This cover closes the motor box under a wall-hung grease pump and brings in its cable.

- The box's rim is 3 mm wide. Its outer edge is an L with corners (mm) at (0, 0), (71, 0), (71, 34), (166.5, 34), (166.5, 99.5) and (0, 99.5).
- M4 threads lie 6 mm in from both edges at every corner except (71, 34). The rim passes inside them, in 11 mm notches.
- A 2 mm foam gasket on the rim needs 25 to 40% squeeze.
- The motor, 50 mm across, stands 2 mm out of the box. Its axis follows y = 67, and it ends at x = 144.5, short of the cable's gland.
- A 4.9 mm cable enters from below at (154.5, 67), through a rubber sleeve 7 mm across and 14.5 mm long. A gland inside clamps it, with an M8 x 1.25 thread 6 mm long.
- Room below the rim: 70 mm.
- IP54, outdoors, -25 to 70 °C, 3 g shocks.
- 2,000 a year.

Walls, screw ears, cable stub and gland boss all lie along one direction of draw, so one die with a single parting plane forms them. I choose pressure die casting in A380, with 3 mm walls and 1° of draft on them.

The rim follows the box's notched L. The five screws pass through 7 mm thick ears outside the seal, so their holes cannot leak into the box. Round each hole a stop stands 1.35 mm proud and lands on the box. It squeezes the 2 mm gasket by 32.5%, however hard the screw is tightened.

The cover is 11.5 mm deep inside, which leaves about 11 mm under the motor.

The gland screws into a 4 mm boss on the 3 mm floor. Together they take its whole 6 mm thread; the floor alone would hold only half. The M8 tapping hole, 6.8 mm, runs on through a 13 mm stub and grips the 7 mm rubber sleeve. The stub points down, so water drips off its end.

The part in FreeCAD (millimetres):

```python
"""Cover, as it hangs: z points up from its rim. The origin lies at the brief's (35.5, 38.5)."""

import math

import FreeCAD as App
import Part
from FreeCAD import Vector

M8 = (8, 1.25, 6.8)
DRAFT = 1
EDGE_R = 1.5
BOSS_D = 14
BOX_X = 35.5
ARM_X = 131
HEAD_Y = -38.5
STEP_Y = -4.5
BACK_Y = 61
BOX_WALL = 3
CORNER_R = 6
NOTCH = 11
COVER_H = 14.5
COVER_EAR = 7
COVER_HOLE = 4.5
STUB_X = 119
STUB_Y = 28.5
STUB_D = 10.5
STUB_H = 13
BOX_GAP = 1.35
STOP_D = 8
GLAND_BOSS = 4
GLAND_TAP = 8.5
GLAND_Z = BOX_WALL - COVER_H + GLAND_BOSS
EAR_REACH = 20  # from a corner to well inside the box wall
BOX_CORNERS = [(-BOX_X, HEAD_Y, 1, 1), (BOX_X, HEAD_Y, -1, 1), (ARM_X, STEP_Y, -1, 1),
               (ARM_X, BACK_Y, -1, -1), (-BOX_X, BACK_Y, 1, -1)]  # x, y and the way inward
COVER_SCREWS = [(x + u * CORNER_R, y + v * CORNER_R) for x, y, u, v in BOX_CORNERS]


def drafted(height, inset=0, notched=True, angle=DRAFT, edge=EDGE_R):
    """A prism that narrows away from its plan, with its far edge rounded."""
    lean = abs(height) * math.tan(math.radians(angle))
    near = box_plan(inset, notched)
    far = box_plan(inset, notched, lean, height)
    prism = Part.makeLoft([near, far], True, True)
    return prism.makeFillet(edge, [e for e in prism.Edges if abs(e.CenterOfMass.z - height) < 1e-4])


def box_outline(inset=0, notched=True, lean=0):
    """The L of box and cover as (x, y, radius), with a notch for each screw."""
    corners = []
    shift = inset + lean
    for x, y, u, v in BOX_CORNERS:
        x, y, r = x + u * shift, y + v * shift, (2 if inset else 3) - lean
        notch = [(x, y + v * NOTCH, r), (x + u * NOTCH, y + v * NOTCH, NOTCH - CORNER_R + shift), (x + u * NOTCH, y, r)]
        corners.append(notch[::u * v] if notched else [(x, y, CORNER_R - lean)])
    step = [(BOX_X - shift, STEP_Y + shift, 3 + shift)]
    return sum(corners[:2] + [step] + corners[2:], [])


def box_plan(inset=0, notched=True, lean=0, z=0):
    outline = box_outline(inset, notched, lean)
    points = [Vector(x, y, z) for x, y, _ in outline]
    arcs = []
    for i, (_, _, r) in enumerate(outline):
        p = points[i]
        back = (points[i - 1] - p).normalize()
        ahead = (points[(i + 1) % len(points)] - p).normalize()
        middle = p + (back + ahead) * (r * (1 - math.sqrt(0.5)))
        arcs.append(Part.Arc(p + back * r, middle, p + ahead * r))
    edges = []
    for last, arc in zip(arcs[-1:] + arcs, arcs):
        edges += [Part.makeLine(last.EndPoint, arc.StartPoint), arc.toShape()]
    return Part.Wire(edges)


def cover_casting():
    cover = drafted(-COVER_H, edge=2.5)
    stub = Part.makeCone(STUB_D / 2 - 0.5, STUB_D / 2, STUB_H, Vector(STUB_X, STUB_Y, -COVER_H - STUB_H))
    cover = cover.fuse(stub).removeSplitter()
    cover = cover.makeFillet(1, [e for e in cover.Edges if e.isClosed()])  # root and tip of the stub

    plate = drafted(-COVER_EAR, notched=False, edge=EDGE_R)
    ears = []
    for x, y, _, _ in BOX_CORNERS:
        corner = Part.makeBox(2 * EAR_REACH, 2 * EAR_REACH, 2 * EAR_REACH,
                              Vector(x - EAR_REACH, y - EAR_REACH, -EAR_REACH))
        ears.append(plate.common(corner))
    cover = cover.multiFuse(ears).removeSplitter()
    cover = cover.cut(drafted(BOX_WALL - COVER_H, BOX_WALL, edge=1))

    # stops land on the box and set the gasket's squeeze
    stops = [Part.makeCone(STOP_D / 2, STOP_D / 2 - 0.1, BOX_GAP, Vector(x, y, 0)) for x, y in COVER_SCREWS]
    # boss for the cable gland
    floor_z = GLAND_Z - GLAND_BOSS
    boss = Part.makeCone(BOSS_D / 2, BOSS_D / 2 - 0.3, GLAND_BOSS, Vector(STUB_X, STUB_Y, floor_z))
    cover = cover.multiFuse(stops + [boss]).removeSplitter()
    root = [e for e in cover.Edges if e.isClosed() and abs(e.CenterOfMass.z - floor_z) < 1e-4]
    return cover.makeFillet(0.6, root)


holes = [Part.makeCylinder(COVER_HOLE / 2, COVER_EAR + BOX_GAP, Vector(x, y, -COVER_EAR)) for x, y in COVER_SCREWS]
stub_end = -COVER_H - STUB_H
holes.append(Part.makeCylinder(M8[2] / 2, GLAND_Z - stub_end, Vector(STUB_X, STUB_Y, stub_end)))
holes.append(Part.makeCylinder(M8[0] / 2, GLAND_TAP, Vector(STUB_X, STUB_Y, GLAND_Z - GLAND_TAP)))

result = cover_casting().cut(holes)
Part.show(result)
```
